The top of a height-adjustable table rests on the rod of a gas spring. This part ties the rod to the table's support arm. Datum: the rod's axis, on the upper face of the arm's web.

- The web is 3 mm steel, flat for 80 mm across between its bends, with an 11 mm hole for the rod.
- The rod ends in an M10x1 thread and is secured by a lock nut from above.
- Four M6 screws pass down through this part and the web into the column, at 28 mm before and behind the axis and 33 mm to either side.
- The rod pushes up with at most 664 N. The overhanging top pulls on the rear screws with about 1 kN each.
- A release lever slopes down over this area. At 36 mm behind the axis its underside is 6 mm above the web.
- Indoors, out of sight. 2,000 a year.

Three millimetres of web would give an M10x1 rod only three threads, so a separate plate carries the thread. At 5 mm it has five, and it still passes under the lever with about 1 mm to spare at its rear edge.

The rod pushes in the middle and the screws hold at the sides, 66 mm apart. Taken as a beam, that is 664 x 66 / 4 = 11 Nm on the 62 mm of steel left beside the thread, or about 42 MPa. S235 is ample.

The plate is 72 x 80 mm and fills the flat of the web from bend to bend. It therefore also spreads the pull of the screw heads, which would otherwise bear on the thin web alone. It is laser-cut with rounded corners. The four 6.6 mm holes and the thread are made in one jig, so that rod and column line up. Zinc plating protects it without filling the thread as powder would.

The model, in CadQuery:

```python
"""Head plate."""

import cadquery as cq

SHEET, BEND_R = 3, 3
M6_CLEAR = 6.6
OUTER_PORTS = [(x, y) for x in (-28, 28) for y in (-33, 33)]
ROD_D = 10
ARM_W = 92
HEAD_L, HEAD_W, HEAD_T, HEAD_R = 72, ARM_W - 2 * (SHEET + BEND_R), 5, 4  # the head plate clamps the web from bend to bend

plate = (
    cq.Workplane("XY")
    .rect(HEAD_L, HEAD_W)
    .extrude(HEAD_T)
    .edges("|Z")
    .fillet(HEAD_R)
)
plate = plate.cut(cq.Workplane("XY").circle(ROD_D / 2).extrude(HEAD_T))
plate = plate.cut(cq.Workplane("XY").pushPoints(OUTER_PORTS).circle(M6_CLEAR / 2).extrude(HEAD_T))

result = plate
```
